- Rear handle of a bench hand plane: one hand pushes it with 200 N, forward and down.
- It stands on a flat iron pad, 84 × 23 mm with round ends. Datum: the toe screw's axis on the pad, 10 mm from its front end.
- Toe screw: 5.56 mm thread, 12.7 mm long under a 9.5 mm head, in a hole tapped 8.5 mm deep.
- A 5.56 mm tie rod crosses the pad's plane 60 mm behind the datum and leans 27° forward. It ends 93.5 mm up its axis. A 12 mm boss surrounds it for the first 3 mm.
- Its nut is 11.1 mm in diameter and 17 mm long, with 10.5 mm of thread. Tension is up to 800 N.
- Room: stay below a 45° plane that rises rearward from 82 mm above the datum.
- Damp and dry seasons; 8,000 a year.

The leaning rod pulls the handle rearward with 800 × sin 27° = 363 N, and the toe screw must hold that. The toe is 6.2 mm thick, which leaves the screw 6.5 mm of thread. Ahead of its 6 mm hole are 5.5 mm of wood, so the shear is 363/(2 × 5.5 × 6.2) = 5.3 MPa. That only works with the grain along the base, which also runs out through the horn.

I rout the shape from a rosewood board from both sides, bore it and varnish it. It is 23 mm thick with edges rounded to 10 mm for the hand. The grip leans forward with the rod, and a horn at the top rear keeps the hand down.

The nut's seat lies 85 mm up the rod's axis, so 8.5 mm of thread engage and 2 mm remain for shrinkage. The rod has a 7 mm bore. A 15 mm recess, 4 mm deep along the axis, clears the boss.

The part in CadQuery (millimetres):

```python
"""Tote. Its grain runs along X, parallel to the sole, through the thin toe and the horn.

The origin is the front end of its base, 8.5 mm ahead of the toe screw's axis. X runs rearward and Z up.
"""

import cadquery as cq

TOTE_T, TOTE_ROUND, TOTE_L, HORN_X = 23, 10, 81, 67
TOTE_TOP = [(8, 78), (36, 101.5), (72, 109.5)]
TOE_SCREW_X, TOE_SEAT_Z, TOE_HOLE = 8.5, 6.2, 6
TOTE_ROD_X = 68.5
TOTE_ROD_LEAN = 27
TOTE_NUT_SEAT = 85
NUT_L = 17
NUT_BORE = 11.3
HANDLE_BORE = 7
TOTE_RECESS = (15, 4)


def corner(x, z):
    """Selects the edge that runs across the tote at x, z."""
    return cq.selectors.NearestToPointSelector((x, 0, z))


def grip_outline():
    """The tote's front and back, drawn on past its base and top."""
    return (
        cq.Workplane("XZ", origin=(0, TOTE_T / 2, 0))
        .polyline(
            [
                (0, 7),
                (0, -25),
                (TOTE_L, -25),
                (TOTE_L, 32),
                (39, 87),
                (HORN_X, 104.5),
                (HORN_X, 135),
                (-18, 135),
                (56, 9),
            ]
        )
        .close()
        .extrude(TOTE_T)
        .edges(corner(56, 9))
        .fillet(20)
        .edges(corner(TOTE_L, 32))
        .fillet(50)
        .edges(corner(39, 87))
        .fillet(19)
    )


def tote_limits():
    """All that lies between the tote's base, the flat on its toe and its curved top."""
    return (
        cq.Workplane("XZ", origin=(0, TOTE_T, 0))
        .moveTo(*TOTE_TOP[0])
        .threePointArc(*TOTE_TOP[1:])
        .lineTo(TOTE_L + 5, 100)
        .lineTo(TOTE_L + 5, 0)
        .lineTo(-5, 0)
        .lineTo(-5, TOE_SEAT_Z)
        .lineTo(38, TOE_SEAT_Z)
        .close()
        .extrude(2 * TOTE_T)
        .edges(corner(38, TOE_SEAT_Z))
        .fillet(16)
    )


tote = grip_outline().faces("|Y").edges().fillet(TOTE_ROUND).intersect(tote_limits())

rod = cq.Workplane("XY", origin=(TOTE_ROD_X, 0, 0)).transformed(rotate=(0, -TOTE_ROD_LEAN, 0))
tote = tote.cut(rod.circle(HANDLE_BORE / 2).extrude(TOTE_NUT_SEAT + NUT_L))
tote = tote.cut(rod.workplane(offset=TOTE_NUT_SEAT).circle(NUT_BORE / 2).extrude(2 * NUT_L))
# recess for the rod's boss
tote = tote.cut(
    rod.workplane(offset=TOTE_RECESS[1]).circle(TOTE_RECESS[0] / 2).extrude(-TOTE_RECESS[0])
)
tote = tote.cut(
    cq.Workplane("XY").center(TOE_SCREW_X, 0).circle(TOE_HOLE / 2).extrude(TOE_SEAT_Z)
)

result = tote
```
